A welding robot's elbow, 300 a year, carries two drives in greased rooms, amid dust and spatter. From the elbow axis, in mm: its reducer (pilot 126, 12 M6 on 143) seats 80 left, facing left; its motor (pilot 95, 4 M8 on 115) 20 right, facing right. The roll axis runs forward 140 above; its reducer (pilot 115, 12 M5 on 132) seats 130 forward, its motor (pilot 50, 4 M5 on 70) 58 forward and 61.25 left, facing back, and a fixed 30 mm cable tube 68 forward. A wire feeder (4 M6, 56 × 76) stands 224 up and 9 forward; two 32 mm stop buffers with M8 studs pass on 16 kN, seated 83 left, one 83 forward and 58 up, the other 95 back and 33 up, facing down but tilted 21° forward and 5° back; cables enter from behind, and peak torque is 1,000 N m. A setting key finds each axis's zero in a 4 mm notch: one straight below the elbow axis, at radius 102 in a face 71 left, the other at the top of the roll reducer's seat.

Two crossing drives need seats on five sides and closed rooms between them, which suits a cored casting. A356 keeps the weight off the shoulder, and sand patterns pay at 300 a year where die-casting tools would not. Walls are mostly 8 to 11 mm in the roll housing, with about 6 mm at two places on its left, and mostly 16 to 19 mm in the drum, which takes the drive's screws. The machined seats carry 3 mm of stock, or 2 mm on the cross wall.

The lower drum holds the elbow reducer and its motor. Above it, a cross wall divides the roll housing: gears and grease in front, motor and cables behind. The wall is 12 mm thick at the roll motor and also grips the cable tube. The housing bulges only to the left, where the roll motor lies.

The back is open and flat, so the roll motor goes in there and a cover closes it. The front buffer's lug leans on the roll housing and the rear one has a wide root, because 16 kN would bend a free-standing lug. The elbow motor's pilot has a shallow counterbore for an O-ring. Plug holes let grease in and air out of both rooms.

The part in CadQuery (millimetres):

```python
"""Elbow housing."""

import math
import cadquery as cq

ROLL_OFFSET = 140  # elbow to the roll axis
ELBOW_RANGE = (-90, 80)
STOCK = 3
DRAFT = 1.5
LEAD_IN = 0.5
SLOPE = math.tan(math.radians(DRAFT))
PITCH = {3: 0.5, 4: 0.7, 5: 0.8, 6: 1, 8: 1.25, 10: 1.5, 12: 1.75, 16: 2, 20: 2.5, 24: 3}
TAP_DRILL = {3: 2.5, 4: 3.3, 5: 4.2, 6: 5, 8: 6.8, 10: 8.5, 12: 10.2}
DRILL_POINT = math.tan(math.radians(20))  # 140 degree carbide drills
BORING_LIMIT, WIDE_PLAY = 100, 0.03  # wider bores are finished by end mill, within H7 round a bought unit's pilot
PILOT_RING_SEAT = (98.8, 1.15)
NOTCH, NOTCH_DEPTH, NOTCH_SUNK = 4, 6, 1.5  # zero notches, a pair at each axis, which the setting key enters together: wide, deep, end's centre inside the rim
OVERRUN = 1


class ELBOW_BUFFER:
    d, long, stud, stud_l = 32, 25, 8, 14


class ELBOW:
    """cycloidal reducer of RV-42N class, with main bearings and input gear, 412 N m"""
    od, body, depth, pcd, bolts, bolt = 159, 126, 22, 143, 12, 6


class ROLL:
    """strain wave reducer size 32, hollow, with crossed roller bearing, 54 N m"""
    body, depth, pcd, bolts, bolt = 115, 32.5, 132, 12, 5


class SERVO_1500:
    """AC servo motor, frame 100, 220 V 1.5 kW, 4.8 N m, 5000 rpm at most, FKM oil seal, 24 V brake, 23-bit encoder"""
    pilot, pcd, bolt = 95, 115, 8


class SERVO_400:
    """AC servo motor, frame 60, 220 V 400 W, 1.27 N m, 6000 rpm at most, oil seal, 24 V brake, 23-bit encoder"""
    frame, pilot, pcd, bolt = 60, 50, 70, 5


class ROLL_SPUR:
    module, pinion, wheel = 1.25, 35, 63


ROLL_CENTRES = ROLL_SPUR.module * (ROLL_SPUR.pinion + ROLL_SPUR.wheel) / 2
ARM_LEDGE = (-75, 110, -30, 4)  # the lower arm's ledge, which the buffers meet: its end in x, its radius, and its two faces in degrees back from the arm's line
ELBOW_X, ELBOW_R, ELBOW_STEP, ELBOW_BOSS_R, ELBOW_MOTOR_X = -80, 80, -13, 66, 20
ROLL_Y, ROLL_MOTOR_Y, ROLL_WALL_Y, ELBOW_BACK = -130, -58, -70, 52
ELBOW_ROWS = [(-133, -76, 76, 74), (-112, -89, 77, 71), (-85, -100, 78, 67), (-42, -108, 79, 63), (0, -111, 80, 62), (55, -109.5, 78.5, 61)]
SADDLE_ROWS = [(12, -74, -22, -74, 72, 10), (40, -73, -14, -73, 62, 16), (62, -72, 4, -82, 50, 22), (82, -68, 30, -100, 46, 26), (108, -60, 48, -124, 44, 28)]
ELBOW_WALL, ELBOW_RIM = 8, 11
FEEDER_PAD, FEEDER_Z, FEEDER_HOLES = (42, -62, 44), 224, (56, 76)
ROLL_TUBE = (31.75, 25.4, 30, -172, -56)  # stock, bore, press seat, from, to
ROLL_PLUG_Y = -84
ELBOW_INDEX, ELBOW_STOP = (-71, -48, 12, 102), (-83, 98, 112, -99, -24)  # index lug: from, to, half width, radius; buffers: x and radius, their lugs' radius and ends
LEFT, RIGHT, FRONT, BACK, DOWN, UP = (-1, 0, 0), (1, 0, 0), (0, -1, 0), (0, 1, 0), (0, 0, -1), (0, 0, 1)


def facing(origin, way, x_dir=None):
    """A place on a face that looks along way."""
    return cq.Location(cq.Plane(origin, (BACK if abs(way[0]) == 1 else RIGHT) if x_dir is None else x_dir, way))


def ring(seat, pcd, count, start=None):
    """Places on a bolt circle; unless start is given they straddle the seat's x axis."""
    turns = [math.radians((180 / count if start is None else start) + 360 * k / count) for k in range(count)]
    return [seat * cq.Location((pcd / 2 * math.cos(t), pcd / 2 * math.sin(t), 0)) for t in turns]


def notch_seat(face, rim, turn=0):
    """The floor of a zero notch in a face, at its rim."""
    return face * cq.Location((0, 0, 0), (0, 0, 1), turn) * cq.Location((rim - NOTCH_SUNK, 0, -NOTCH_DEPTH))


def corners(seat, across, along):
    return [seat * cq.Location((i * across / 2, j * along / 2, 0)) for i, j in ((1, 1), (-1, 1), (-1, -1), (1, -1))]


def lifted(places, by):
    return [place * cq.Location((0, 0, by)) for place in places]


def outline(workplane, points):
    """A closed wire through corners (u, v) or (u, v, corner radius)."""
    turns = []
    for before, here, after in zip([points[-1], *points], points, [*points[1:], points[0]]):
        corner, radius = cq.Vector(*here[:2]), here[2] if len(here) > 2 else 0
        back, on = (cq.Vector(*before[:2]) - corner).normalized(), (cq.Vector(*after[:2]) - corner).normalized()
        half = back.getAngle(on) / 2
        reach = radius / math.tan(half)
        turns.append([corner + back * reach, corner + (back + on).normalized() * (radius / math.sin(half) - radius), corner + on * reach] if radius else [corner])
    end = turns[0][0]
    wire = workplane.moveTo(end.x, end.y)
    for turn in turns:
        if (turn[0] - end).Length > 1e-6:
            wire = wire.lineTo(turn[0].x, turn[0].y)
        if len(turn) == 3:
            wire = wire.threePointArc(turn[1], turn[2])
        end = turn[-1]
    return wire.close()


def oblong(u0, u1, v0, v1, radius=0):
    return [(u0, v0, radius), (u1, v0, radius), (u1, v1, radius), (u0, v1, radius)]


def square(half, radius=0):
    return oblong(-half, half, -half, half, radius)


def ridged(u0, u1, v0, v1, radius, along="u"):
    """An oblong whose two sides along the pull lean in from the parting line by the draft."""
    if along == "v":
        return [(p[1], p[0], *p[2:]) for p in ridged(v0, v1, u0, u1, radius)][::-1]
    return [(u0, v0 - SLOPE * u0, radius), (0, v0), (u1, v0 + SLOPE * u1, radius), (u1, v1 - SLOPE * u1, radius), (0, v1), (u0, v1 + SLOPE * u0, radius)]


def swung(angle, *points):
    """Corners (y, z) turned about the x axis."""
    c, s = math.cos(math.radians(angle)), math.sin(math.radians(angle))
    return [(y * c - z * s, y * s + z * c) for y, z in points]


def at_x(x, points):
    """The outline in (y, z) at x."""
    return outline(cq.Workplane("YZ", origin=(x, 0, 0)), points)


def at_y(y, points):
    """The outline in (x, z) at y."""
    return outline(cq.Workplane("XZ", origin=(0, y, 0)), points)


def at_z(z, points):
    """The outline in (x, y) at z."""
    return outline(cq.Workplane("XY", origin=(0, 0, z)), points)


def loft(sections, ruled=False):
    return cq.Workplane(obj=cq.Solid.makeLoft([section.val() for section in sections], ruled))


def placed(tool, places):
    """A copy of the tool at each place."""
    return cq.Workplane().newObject([tool.val().moved(place) for place in places])


def turned(profile, seat=cq.Location()):
    """Revolves (radius, height) corners about the seat's z axis."""
    return placed(at_y(0, profile).revolve(360, (0, 0, 0), (0, 1, 0)), [seat])


def rod(places, d, low, high):
    return placed(cq.Workplane(origin=(0, 0, low)).circle(d / 2).extrude(high - low), places)


def cleared(places, d, height=2 * STOCK):
    """Spot-faces a round seat: what stands over it is cut away."""
    return rod(places, d, 0, height)


def cleared_outline(seat, points, height=2 * STOCK):
    return placed(at_z(0, points).extrude(height), [seat])


def bored(seat, d, depth, lead=LEAD_IN):
    """A flat-bottomed bore with a lead-in chamfer."""
    d += WIDE_PLAY * (d > BORING_LIMIT)
    return turned([(0, -depth), (d / 2, -depth), (d / 2, -lead), (d / 2 + lead, 0), (0, 0)], seat)


def drilled(places, d, depth):
    """Through holes."""
    return rod(places, d, -depth, 0)


def tapped(places, d, depth):
    """Blind threads, drilled three pitches deeper."""
    core, deep = TAP_DRILL[d] / 2, depth + 3 * PITCH[d]
    tap = turned([(0, 0), (d / 2, 0), (d / 2, -depth), (core, -depth), (core, -deep), (0, -deep - core * DRILL_POINT)])
    return placed(tap, places)


def zero_notch(seat, height=NOTCH_DEPTH + 2 * STOCK):
    """A notch whose floor is the seat, and which opens along the seat's x."""
    return cleared_outline(seat, oblong(-NOTCH / 2, 2 * NOTCH, -NOTCH / 2, NOTCH / 2, NOTCH / 2), height)


def case_ring(seat, unit):
    return ring(seat, unit.pcd, unit.bolts)


def motor_ring(seat, motor):
    return ring(seat, motor.pcd, 4, 45)


ELBOW_SEAT = facing((ELBOW_X, 0, 0), LEFT, FRONT)
ELBOW_MOTOR_SEAT = facing((ELBOW_MOTOR_X, 0, 0), RIGHT, FRONT)
ROLL_SEAT = facing((0, ROLL_Y, ROLL_OFFSET), FRONT)
ROLL_MOTOR_SEAT = facing((-ROLL_CENTRES, ROLL_MOTOR_Y, ROLL_OFFSET), BACK)
ROLL_TUBE_SEAT = facing((0, ROLL_WALL_Y + 2, ROLL_OFFSET), FRONT)
ELBOW_FACE = facing((0, ELBOW_BACK, ROLL_OFFSET), BACK)
# holes: places, diameter, depth; each place lies in a face, with z pointing out of it
ELBOW_BOLTS = (case_ring(ELBOW_SEAT, ELBOW), ELBOW.bolt, 15)
ELBOW_MOTOR_BOLTS = (motor_ring(ELBOW_MOTOR_SEAT, SERVO_1500), SERVO_1500.bolt, 16)
ROLL_BOLTS = (case_ring(ROLL_SEAT, ROLL), ROLL.bolt, 11)
ROLL_MOTOR_BOLTS = (motor_ring(ROLL_MOTOR_SEAT, SERVO_400), SERVO_400.bolt, 14)
ELBOW_COVER_HOLES = [(u, v) for u, w in ((-15, 73), (56.5, 56.5), (-87.5, 56.5)) for v in (w, -w)]
ELBOW_COVER_BOLTS = ([ELBOW_FACE * cq.Location((u, v, 0)) for u, v in ELBOW_COVER_HOLES], 4, 10)
FEEDER_SEAT = facing((0, (FEEDER_PAD[1] + FEEDER_PAD[2]) / 2, FEEDER_Z), UP)
FEEDER_BOLTS = (corners(FEEDER_SEAT, *FEEDER_HOLES), 6, 10)
ELBOW_PLUGS = ([facing((-40, s * ELBOW_R, 0), (0, s, 0)) for s in (1, -1)], 10, 24)
ROLL_PLUGS = [facing((x, ROLL_PLUG_Y, ROLL_OFFSET), (x / abs(x), 0, 0)) for x in ELBOW_ROWS[2][1:3]]
ROLL_PLUG_HOLES = (lifted(ROLL_PLUGS, 2), 10, 16)
ELBOW_NOTCHES = [notch_seat(facing((ELBOW_INDEX[0], 0, 0), LEFT, DOWN), ELBOW_INDEX[3]), notch_seat(ROLL_SEAT, ELBOW_ROWS[0][2], 90)]
ELBOW_STOPS = {1: ARM_LEDGE[2] - ELBOW_RANGE[1] - OVERRUN, -1: ARM_LEDGE[3] - ELBOW_RANGE[0] + OVERRUN}
ELBOW_BUFFERS = ([cq.Location((0, 0, 0), (1, 0, 0), angle) * facing((ELBOW_STOP[0], -end * ELBOW_BUFFER.long, -ELBOW_STOP[1]), (0, end, 0)) for end, angle in ELBOW_STOPS.items()],
                 ELBOW_BUFFER.stud, ELBOW_BUFFER.stud_l + 2)


def elbow_outline(row, wall=0):
    """The roll housing's section about the roll axis, with the roll motor's bulge on the left."""
    _, left, half, corner = row
    return oblong(left + wall, half - wall, wall - half, half - wall, corner - wall)


def elbow_section(row, wall=0, y=None):
    return outline(cq.Workplane("XZ", origin=(0, row[0] if y is None else y, ROLL_OFFSET)), elbow_outline(row, wall))


def elbow_outside():
    half, front, back = FEEDER_PAD
    (lug_from, lug_to, lug_half, lug_r), (*_, stop_r, stop_end, stop_root), long = ELBOW_INDEX, ELBOW_STOP, ELBOW_BUFFER.long
    elbow = loft([elbow_section(row) for row in ELBOW_ROWS[:-1]])
    elbow = elbow.union(loft([elbow_section(row) for row in ELBOW_ROWS[-2:]]))
    elbow = elbow.union(turned([(0, ELBOW_X - STOCK), (ELBOW_R - 1, ELBOW_X - STOCK), (ELBOW_R - 1, ELBOW_STEP - 2, 6), (ELBOW_BOSS_R, ELBOW_STEP + 3, 4), (ELBOW_BOSS_R, ELBOW_MOTOR_X + STOCK), (0, ELBOW_MOTOR_X + STOCK)], facing((0, 0, 0), RIGHT)))
    elbow = elbow.union(loft([at_z(z, ridged(*sizes, "v")) for z, *sizes in SADDLE_ROWS]))
    for end in (front, back):
        grown = abs(end) * SLOPE
        elbow = elbow.union(loft([at_y(0, oblong(-half - 2, half + 2, FEEDER_Z - 30, FEEDER_Z + STOCK + 1, 4)), at_y(end, oblong(grown - half - 2, half + 2 - grown, FEEDER_Z - 29, FEEDER_Z + STOCK + 1 - grown, 4))]))
    for end in (lug_half, -lug_half):  # index lug
        elbow = elbow.union(loft([at_y(0, oblong(lug_from, lug_to, -lug_r, 4 - ELBOW_R, 2)), at_y(end, oblong(lug_from + 1, lug_to - 1, 1 - lug_r, 3 - ELBOW_R, 2))]))
    # lugs of the two buffers: the front one leans on the roll housing, the rear one has a wide root
    front_lug = at_x(stop_end - 5, [*swung(ELBOW_STOPS[1], (-long, 10 - ELBOW_R), (-long, -stop_r), (-long - 26, 6 - stop_r)), (0, 92), (0, 46)]).extrude(90)
    rear_lug = at_x(stop_end - 5, [*swung(ELBOW_STOPS[-1], (long, 10 - ELBOW_R), (long, -stop_r), (long + 22, 4 - stop_r)), (0, 61), (0, 29)]).extrude(90)
    tip, left = ELBOW_STOP[0] + ELBOW_BUFFER.d / 2, stop_end - stop_r * SLOPE
    plan = at_z(0, [(stop_end, -stop_r), (tip, -stop_r), (tip + 12, -ELBOW_R), (tip + 15, 0), (stop_root + 2, 0), (stop_root, ELBOW_R - 6), (tip, stop_r), (stop_end, stop_r), (left, 0)]).extrude(stop_r)
    lugs = front_lug.union(rear_lug).intersect(plan).cut(rod([ELBOW_SEAT], ELBOW.od - 2 * STOCK, 0, 30))
    return elbow.union(lugs)


def elbow_room():
    gear_r, pilot_r = ELBOW.body / 2 - STOCK, SERVO_1500.pilot / 2 - STOCK
    back_room = loft([elbow_section(ELBOW_ROWS[3], ELBOW_WALL, ROLL_MOTOR_Y + 2), elbow_section(ELBOW_ROWS[4], ELBOW_WALL + 1), elbow_section(ELBOW_ROWS[5], ELBOW_RIM, ELBOW_BACK - 18),
                      elbow_section(ELBOW_ROWS[5], ELBOW_RIM, ELBOW_BACK + 10)], ruled=True)
    front_room = loft([elbow_section(ELBOW_ROWS[1], ELBOW_WALL + 2, ROLL_Y + 24), elbow_section(ELBOW_ROWS[2], ELBOW_WALL + 1, -94), elbow_section(ELBOW_ROWS[2], ELBOW_WALL, ROLL_WALL_Y)], ruled=True)
    return (
        back_room.union(front_room)
        .cut(rod(FEEDER_BOLTS[0], 15, -17, 0))
        .cut(rod([ELBOW_SEAT], ELBOW.od + 5 + 2 * ELBOW_WALL, -ELBOW.depth, 40))
        .cut(rod([ELBOW_MOTOR_SEAT], 2 * ELBOW_BOSS_R + 3 + 2 * ELBOW_WALL, -ELBOW_WALL, 40))  # keeps the wall behind the motor's spot face
        .union(rod([ROLL_SEAT], ROLL.body - 2 * STOCK, -30, 10))
        .union(rod([ROLL_TUBE_SEAT], ROLL_TUBE[2] - 2 * STOCK, -16, 6))
        .union(rod([ROLL_MOTOR_SEAT], SERVO_400.pilot - 2 * STOCK, -16, 6))
        .union(turned([(0, ELBOW_X - 10), (gear_r, ELBOW_X - 10), (gear_r, ELBOW_STEP - 12, 8), (pilot_r + 4, ELBOW_STEP + 8, 8), (pilot_r + 4, ELBOW_MOTOR_X - 8), (pilot_r, ELBOW_MOTOR_X - 5),
                       (pilot_r, ELBOW_MOTOR_X + 10), (0, ELBOW_MOTOR_X + 10)], facing((0, 0, 0), RIGHT)))
    )


elbow = (
    elbow_outside()
    .cut(elbow_room())
    .cut(cleared([ELBOW_SEAT], ELBOW.od + 5, 25))
    .cut(bored(ELBOW_SEAT, ELBOW.body, ELBOW.depth + 1))
    .cut(cleared([ELBOW_MOTOR_SEAT], 2 * ELBOW_BOSS_R + 3, 30))
    .cut(rod([ELBOW_MOTOR_SEAT], PILOT_RING_SEAT[0], -PILOT_RING_SEAT[1], 0))
    .cut(bored(ELBOW_MOTOR_SEAT * cq.Location((0, 0, -PILOT_RING_SEAT[1])), SERVO_1500.pilot, 8, 0.3))
    .cut(cleared([ROLL_SEAT], 170))
    .cut(bored(ROLL_SEAT, ROLL.body, ROLL.depth + 1))
    .cut(cleared([ROLL_TUBE_SEAT], ROLL_TUBE[2] + 8))
    .cut(bored(ROLL_TUBE_SEAT, ROLL_TUBE[2], 16))
    .cut(cleared_outline(ELBOW_FACE, elbow_outline(ELBOW_ROWS[-1], -1.5)))
    .cut(cleared_outline(ROLL_MOTOR_SEAT, square(SERVO_400.frame / 2 + 2, 10)))
    .cut(rod([ROLL_MOTOR_SEAT], SERVO_400.pilot, -16, 0))
    .cut(cleared_outline(FEEDER_SEAT, square(70)))
)
for holes in (ELBOW_BOLTS, ELBOW_MOTOR_BOLTS, ROLL_BOLTS, ELBOW_COVER_BOLTS, FEEDER_BOLTS, ELBOW_BUFFERS):
    elbow = elbow.cut(tapped(*holes))
for holes in (ROLL_MOTOR_BOLTS, ELBOW_PLUGS, ROLL_PLUG_HOLES):
    elbow = elbow.cut(drilled(*holes))
for notch in ELBOW_NOTCHES:
    elbow = elbow.cut(zero_notch(notch))

result = elbow
```
